Needed: an edging for the bottom of a padded chest bib, part of a harness for heavy work. The bib's lower edge rubs on the wearer's jacket, and would fray first.

- The bib is 4 mm thick and 224 mm wide at the bottom, with corners rounded to 8 mm. From there each side slants outward, by 14 mm in a height of 120 mm.
- The edging is sewn flat on the bib's front, along that edge.
- Two slanting chest straps are sewn on above it; their nearest corners come down to 10.2 mm above the edge.
- It has to bend with the bib, and must not have loose threads or hard corners.
- It carries no load beyond rubbing.
- 30 a year.

A strip of synthetic webbing cloth, 1.5 mm thick, is tough enough against rubbing and still follows the bib. It is laser-cut, since the heat fuses the edges and they then need no turning in or overlocking.

The strip is 10 mm wide. That is room for a seam along each side, and it just stays under the chest straps, so the cloth doesn't pile up where they begin. At 220 mm it stops 2 mm short of each side of the bib, so that a small sewing error doesn't leave it standing out. The ends have 4 mm corners, which don't lift or scratch as square ones would. They pass the bib's rounder corners by only 0.15 mm, so they are left untrimmed and keep their fused edge.

The model, in FreeCAD:

```python
"""Vest hem."""

import FreeCAD as App
import Part
from FreeCAD import Vector

WEB_T = 1.5
VEST_HALF = 112
HEM = 10


def oblong(x0, y0, x1, y1, r, thickness):
    """A plate with its upright edges rounded."""
    box = Part.makeBox(x1 - x0, y1 - y0, thickness, Vector(x0, y0, 0))
    upright = [e for e in box.Edges if e.BoundBox.ZLength > thickness / 2]
    return box.makeFillet(r, upright)


result = oblong(2 - VEST_HALF, 0, VEST_HALF - 2, HEM, 4, WEB_T)
Part.show(result)
```
